Closing the lock of a suction arm's first joint, this cap takes in two air lines at 5.5 bar, one to shut the lock and one to free it, and passes both on to the next joint; 300 a year. From its seat plane and the joint's axis, with 0° towards the link, the housing has a 61.2 mm bore, M2.5 threads on 34 mm radius at 60° to 300° in steps of 60°, a 2.5 mm dowel at 75°, and air risers at 33.7 mm radius, −6.8° for freeing and +6.8° for shutting. The cap seats on a 1 mm shim, which holds an O-ring round each riser. On its top, 9 mm above the seat, an M3 screw at 33.3 mm radius and 32.7° holds a tube clamp that reaches over 0°. Shutting air must press on a 51.9 mm piston that rises to 2 mm above the seat, its wider flange to 4.2 mm below; freeing air must enter a 7.8 mm sealed shaft tip ending 3.6 mm above, below which a 12.02 mm hexagon, from 4.7 mm below to 0.2 mm above, drives the cap with 4 N m, and the two 4 mm tubes come from the side away from the link.

The cap has to be a cylinder, an air manifold and a driven part at once. I turn it from 6061-T6, so that the 52 mm cylinder and the skirt that centres it in the housing share one axis. The skirt stops 3.8 mm below the seat, clear of the piston's flange.

A central boss carries a 12 mm hexagon, which presses onto the shaft and leaves no play.

The air crosses the cap in 2.9 mm drillings at one height, 4.5 mm above the seat. The freeing pair meets at the shaft's tip; the shutting pair stops short of it and drops into the cylinder. The two drillings above the risers are reamed at the rim for sealing plugs. The other two end in M5 threads at 165° and 195°, on flats that seat the fittings' washers.

Air lifts the cap with 2,124 mm² x 0.55 = 1.17 kN. With no screw at 0°, the M2.5 screws at 60° and 300° take the most, about 325 N each, or 96 MPa.

The part in FreeCAD (millimetres):

```python
"""Port cap. Heights count from 33 mm below its seat plane; x points towards the link."""

import FreeCAD as App
import Part
from FreeCAD import Vector
from math import asin, cos, degrees, radians, sin, tan

JOINT_D = 74
RIM_R = 34                  # circle of the rim screws and the dowel
GASKET_T = 1
LEAD = 0.5                  # lead-in chamfer
PLAY = 0.05                 # comes off shafts and spigots
LOCK_H = 32
LOCK_BORE = 61.2
LIFT = 0.8
BOOST_D, BOOST_TOP = 52, 34.2       # the cylinder's bore, and the height of the piston's top with the lock shut
CAP_LOW, CAP_TOP, CAP_POCKET, CAP_FLOOR = LOCK_H + GASKET_T, 42, 38, BOOST_TOP + LIFT
SKIRT_LOW, SOCKET_D, SOCKET_LOW, SOCKET_TOP, TIP_AF, TIP_D = 29.2, 20, 28.5, 33.5, 12, 8
CAP_DOWEL_ANGLE = 75
CAP_DOWEL_D = 2.5
CAP_SCREWS = range(60, 360, 60)     # the sixth place, under the clamp, is the air risers'
AIR_R, AIR_Y, AIR_Z, AIR_D, AIR_INNER_R = 33.7, 4, 37.5, 2.9, 19
RISER_D = 2
STOPPER_D = 3
STOPPER_L = 2.5
AIR_ANGLE = degrees(asin(AIR_Y / AIR_R))
UNLOCK_PORT, LOCK_PORT = 165, 195
PORT_R = JOINT_D / 2 - 0.3  # flats for the elbows' sealing washers
CLAMP_AT = 28
CLAMP_SCREW = 18
PITCH = {2: 0.4, 2.5: 0.45, 3: 0.5, 4: 0.7, 5: 0.8, 6: 1, 8: 1.25}
X, Z = Vector(1, 0, 0), Vector(0, 0, 1)


def polar(r, angle):
    return r * cos(radians(angle)), r * sin(radians(angle))


def on_rim(angle, z, r=JOINT_D / 2):
    """A place whose z axis points outwards, with x level."""
    return App.Placement(Vector(*polar(r, angle), z), App.Rotation(Z, angle + 90) * App.Rotation(X, 90))


def from_below(r, angle, z):
    """A place whose z axis points down."""
    return App.Placement(Vector(*polar(r, angle), z), App.Rotation(X, 180))


def placed(shape, place):
    return shape.transformed(place.toMatrix())


def turned(profile):
    """A profile of (radius, height) revolved about z."""
    points = [Vector(r, 0, z) for r, z in profile]
    return Part.Face(Part.makePolygon(points + points[:1])).revolve(Vector(0, 0, 0), Z, 360)


def drilled(d, depth, point=140):
    """A hole down from z = 0 that ends in the drill's point."""
    return turned([(0, 0), (d / 2, 0), (d / 2, -depth), (0, -depth - d / 2 / tan(radians(point / 2)))])


def tapped(d, depth):
    """A blind thread down from z = 0, with three pitches of core hole beyond it."""
    pitch = PITCH[d]
    core, end = round((d - pitch) * 20) / 40, depth + 3 * pitch
    return turned([(0, 0), (d / 2, 0), (d / 2, -depth), (core, -depth), (core, -end), (0, -end - core / tan(radians(70)))])


def hexagon(across, low, high, corner):
    """A hexagon prism between two heights, with two corners on x."""
    r = across / 2 / cos(radians(30))
    points = [Vector(*polar(r, a), low) for a in range(0, 360, 60)]
    prism = Part.Face(Part.makePolygon(points + points[:1])).extrude(Vector(0, 0, high - low))
    return prism.makeFillet(corner, [e for e in prism.Edges if e.BoundBox.ZLength > (high - low) / 2])


def screw_pocket(angle):
    """A round-ended pocket, open at the rim."""
    w = 5.4 / 2
    end = Part.Arc(Vector(RIM_R, w, CAP_POCKET), Vector(RIM_R - w, 0, CAP_POCKET), Vector(RIM_R, -w, CAP_POCKET)).toShape()
    sides = Part.makePolygon([Vector(RIM_R, -w, CAP_POCKET), Vector(RIM_R + 6, -w, CAP_POCKET),
                              Vector(RIM_R + 6, w, CAP_POCKET), Vector(RIM_R, w, CAP_POCKET)])
    pocket = Part.Face(Part.Wire([end] + sides.Edges)).extrude(Vector(0, 0, CAP_TOP - CAP_POCKET))
    return pocket.rotated(Vector(0, 0, 0), Z, angle)


SKIRT_D, BOOST_LEAD, SOCKET_LEAD = LOCK_BORE - PLAY, 0.8, 0.4
CAP_PROFILE = [(0, CAP_TOP), (JOINT_D / 2 - 0.4, CAP_TOP), (JOINT_D / 2, CAP_TOP - 0.4), (JOINT_D / 2, CAP_LOW), (SKIRT_D / 2, CAP_LOW),
               (SKIRT_D / 2, SKIRT_LOW + LEAD), (SKIRT_D / 2 - LEAD, SKIRT_LOW), (BOOST_D / 2 + BOOST_LEAD, SKIRT_LOW), (BOOST_D / 2, SKIRT_LOW + BOOST_LEAD),
               (BOOST_D / 2, CAP_FLOOR), (SOCKET_D / 2, CAP_FLOOR), (SOCKET_D / 2, SOCKET_LOW), (0, SOCKET_LOW)]


def cap(ports):
    """The cap is the shutting piston's cylinder, and takes the shaft's hexagon."""
    # The seam of the revolved faces runs through a screw pocket
    lid = turned(CAP_PROFILE).rotated(Vector(0, 0, 0), Z, CAP_SCREWS[0])
    lid = lid.cut(hexagon(TIP_AF, SOCKET_LOW, SOCKET_TOP, corner=1.05))
    mouth = [e for e in lid.Edges if e.BoundBox.ZMax < SOCKET_LOW + 0.1 and e.BoundBox.XMax < SOCKET_D / 2 - 1]
    lid = lid.makeChamfer(SOCKET_LEAD, mouth)
    lid = lid.cut(turned([(0, SOCKET_TOP), (TIP_D / 2 + LEAD, SOCKET_TOP), (TIP_D / 2, SOCKET_TOP + LEAD), (TIP_D / 2, CAP_TOP - 2), (0, CAP_TOP - 2)]))
    for a in CAP_SCREWS:
        lid = lid.cut(screw_pocket(a))
        lid = lid.cut(Part.makeCylinder(2.9 / 2, CAP_TOP - CAP_LOW, Vector(*polar(RIM_R, a), CAP_LOW)))
    lid = lid.cut(tapped(3, 5.5).translated(Vector(CLAMP_AT, CLAMP_SCREW, CAP_TOP)))
    lid = lid.cut(placed(drilled(CAP_DOWEL_D, 6), from_below(RIM_R, CAP_DOWEL_ANGLE, CAP_LOW)))      # clocks the cap over the air risers
    # Unlock air runs to the shaft's end, lock air into the cylinder
    for angle, reach in [(-AIR_ANGLE, TIP_D / 2 - 1), (AIR_ANGLE, AIR_INNER_R - 2)] + [(UNLOCK_PORT, TIP_D / 2 - 1), (LOCK_PORT, AIR_INNER_R - 2)] * ports:
        lid = lid.cut(placed(drilled(AIR_D, JOINT_D / 2 - reach, 118), on_rim(angle, AIR_Z)))
    for a in (-AIR_ANGLE, AIR_ANGLE):      # reamed for the sealing plugs
        reamed = Part.makeCylinder(STOPPER_D / 2, STOPPER_L + 0.2, Vector(0, 0, -STOPPER_L - 0.2))
        lid = lid.cut(placed(reamed, on_rim(a, AIR_Z)))
    risers = [(AIR_R, -AIR_ANGLE, CAP_LOW), (AIR_R, AIR_ANGLE, CAP_LOW), (AIR_INNER_R, AIR_ANGLE, CAP_FLOOR)] + [(AIR_INNER_R, LOCK_PORT, CAP_FLOOR)] * ports
    for r, angle, z in risers:
        lid = lid.cut(placed(drilled(RISER_D, AIR_Z - z), from_below(r, angle, z)))
    if ports:
        for a in (UNLOCK_PORT, LOCK_PORT):
            place = on_rim(a, AIR_Z, PORT_R)
            lid = lid.cut(placed(Part.makeBox(12, 12, 1, Vector(-6, -6, 0)), place))
            lid = lid.cut(placed(tapped(5, 5.5), place))
    return lid


result = cap(ports=True)
Part.show(result)
```
